- Cross beam of a laser plotter. A 1 kg head runs along its top; sag under the head at most 0.05.
- Datum: x from mid-length, y rearward from the centreline.
- Top: 680 rail, M3 at 40 pitch; M4 buffers at (±336.4, 13); motor bracket, M4 at (400 ±16, ±9); idler bracket, M4 at (-394, ±10).
- Underneath: plates centred at x ±400. Each has M5 threads at ±27 along x, and 4 mm dowels at (-27, -11) and (27, 11) from its centre, whose spacing scatters by 0.11.
- Rear: cable tray, M4 at x -295, -95, 105 and 305, 22 below the top.
- Front: sensor, M3 at x 320 ±5, 9 below the top.
- A lens sleeve passes 31.5 ahead of the centreline.
- It is accelerated at about 12 m/s², so mass counts.
- 300 a year.

Stiffness at low mass asks for a closed section, and 6063 box is sold ready-made, so the beam is sawn from stock. I take 40 x 30 with 5 mm walls, 870 long to carry both brackets. The second moment is 70,000 mm⁴, and 10 N at mid-span sags it 0.02 over 800. It weighs about 1.4 kg; a solid bar would be double. Half its width is 20, so the lens sleeve passes with 11.5 to spare.

The 5 mm wall also holds M3 and M4 threads directly. The M5 screws clamp the bottom wall only, through 11 mm access holes in the top, so tightening can't crush the box.

Each plate's first dowel stands in a reamed 4 mm hole. A second round hole could bind on the 0.11 scatter, so the other is a milled slot, 5 x 4.03, pointing at the first. It gives 0.5 either way along that line and holds the angle across it. The beam is anodised with the fits masked.

The model, in build123d:

```python
"""Gantry beam."""

from build123d import *

CLEAR = {3: 3.4, 4: 4.5, 5: 5.5, 6: 6.6, 8: 9, 12: 13.5}  # ISO 273 clearance holes
ACCESS = {5: 11, 6: 11, 8: 14}  # lets a head through to the far wall of a tube
DOWEL_D = 4
LEFT_X, RIGHT_X = 150, 900  # the opening between the columns
MID_X = (LEFT_X + RIGHT_X) / 2
X_TRAVEL = 600
OVERRUN = 2
BEAM_W = 40
BEAM_H = 30
BEAM_WALL = 5
GUIDE_H = 16
GUIDE_PITCH = 40
CARRIAGE_L = 58.8
X_RAIL_L = 680
GANTRY_L = 870
RAIL_SPAN = 800
RAIL_X = (MID_X - RAIL_SPAN / 2, MID_X + RAIL_SPAN / 2)
GANTRY_BOLTS = 54
GANTRY_DOWELS = [(-27, -11), (27, 11)]
DOWEL_SLOT = (DOWEL_D + 1, DOWEL_D + 0.03)  # each end plate's second dowel stands in a slot of the gantry beam that points at the first
BUFFER, BUFFER_OFF = 10, 13
X_CENTRES = 783
MOTOR_SHAFT = 21
MOTOR_FOOT = [(x, y - MOTOR_SHAFT) for x in (-16, 16) for y in (-9, 9)]
IDLER_BACK, IDLER_FOOT, IDLER_SCREWS = 33, 22, 20  # from the bracket's back to the pin and to its screws
SENSOR_HOLES = 10
SENSOR_REACH = 24
SENSOR_GAP = 1
SENSOR_DROP = SENSOR_REACH + SENSOR_GAP - GUIDE_H
X_SENSOR_X = 845
TRAY_DROP = 11
TRAY_SCREWS = (230, 430, 630, 830)
FLIP = Rot(180, 0, 0)
DOWN = (Align.CENTER, Align.CENTER, Align.MAX)


def seat(origin, z, x=None):
    """A place whose z points along z."""
    return Plane(origin, x_dir=x or ((0, 1, 0) if z[0] else (1, 0, 0)), z_dir=z).location


def grid(dx, dy, at=(0, 0)):
    """The corners of a rectangle, or a pair of points if one side is 0."""
    return sorted({(at[0] + i * dx / 2, at[1] + j * dy / 2) for i in (-1, 1) for j in (-1, 1)})


def shifted(at, points):
    return [(at[0] + u, at[1] + v) for u, v in points]


def drill(d, points, on=Location(), depth=None, tip=False):
    """Holes into the face `on` of the part being built: through, or so deep."""
    with Locations(*[on * Pos(*p) for p in points]):
        if depth is None:
            Hole(d / 2)
        else:
            Cylinder(d / 2, depth, align=DOWN, mode=Mode.SUBTRACT)
        if tip:
            with Locations((0, 0, -depth)):
                Cone(0, d / 2, 0.3 * d, align=DOWN, mode=Mode.SUBTRACT)


def block(x, y, z, mode=Mode.ADD):
    """A box between the given limits."""
    with Locations((min(x), min(y), min(z))):
        Box(abs(x[1] - x[0]), abs(y[1] - y[0]), abs(z[1] - z[0]), align=Align.MIN, mode=mode)


def both(size):
    return -size / 2, size / 2


def rail_holes(length):
    count = length // GUIDE_PITCH
    return [((k - (count - 1) / 2) * GUIDE_PITCH, 0) for k in range(count)]


def buffer_holes(travel):
    return grid(travel + 2 * OVERRUN + CARRIAGE_L + BUFFER, 0, (0, BUFFER_OFF))


def guide_holes(rail, travel):
    return [(3, rail_holes(rail), BEAM_TOP, BEAM_WALL), (4, buffer_holes(travel), BEAM_TOP, BEAM_WALL)]


def foot_holes(d, points):
    return [(CLEAR[d], points, FLIP, BEAM_WALL), (ACCESS[d], points, BEAM_TOP, BEAM_WALL)]


GANTRY_SCREWS = [p for x in RAIL_X for p in grid(GANTRY_BOLTS, 0, (x - MID_X, 0))]
BEAM_TOP, BEAM_FRONT, BEAM_BACK = Pos(0, 0, BEAM_H), seat((0, -BEAM_W / 2, 0), (0, -1, 0)), seat((0, BEAM_W / 2, BEAM_H), (0, 1, 0))
GANTRY_PINS, GANTRY_SLOTS = [grid(RAIL_SPAN, 0, at) for at in GANTRY_DOWELS]
GANTRY_SLOT_ANGLE = (Vector(GANTRY_DOWELS[1]) - Vector(GANTRY_DOWELS[0])).get_angle(Vector(1, 0))
GANTRY_HOLES = [
    *guide_holes(X_RAIL_L, X_TRAVEL),
    *foot_holes(5, GANTRY_SCREWS),
    (4, shifted((RAIL_SPAN / 2, MOTOR_SHAFT), MOTOR_FOOT), BEAM_TOP, BEAM_WALL),
    (4, grid(0, IDLER_SCREWS, (RAIL_SPAN / 2 - X_CENTRES - IDLER_BACK + IDLER_FOOT, 0)), BEAM_TOP, BEAM_WALL),
    (3, grid(SENSOR_HOLES, 0, (X_SENSOR_X - MID_X, BEAM_H - SENSOR_DROP)), BEAM_FRONT, BEAM_WALL),
    (4, [(x - MID_X, 2 * TRAY_DROP) for x in TRAY_SCREWS], BEAM_BACK, BEAM_WALL),
]


def rail_beam(ends, holes):
    """A box section along x."""
    with BuildPart() as beam:
        block(ends, both(BEAM_W), (0, BEAM_H))
        block(ends, both(BEAM_W - 2 * BEAM_WALL), (BEAM_WALL, BEAM_H - BEAM_WALL), Mode.SUBTRACT)
        for row in holes:
            drill(*row)
    return beam.part


with BuildPart() as beam:
    add(rail_beam(both(GANTRY_L), GANTRY_HOLES))
    drill(DOWEL_D, GANTRY_PINS, Pos(0, 0, BEAM_WALL), BEAM_WALL)
    with BuildSketch():
        with Locations(*GANTRY_SLOTS):
            SlotOverall(*DOWEL_SLOT, rotation=GANTRY_SLOT_ANGLE)
    extrude(amount=BEAM_WALL, mode=Mode.SUBTRACT)

result = beam.part
```
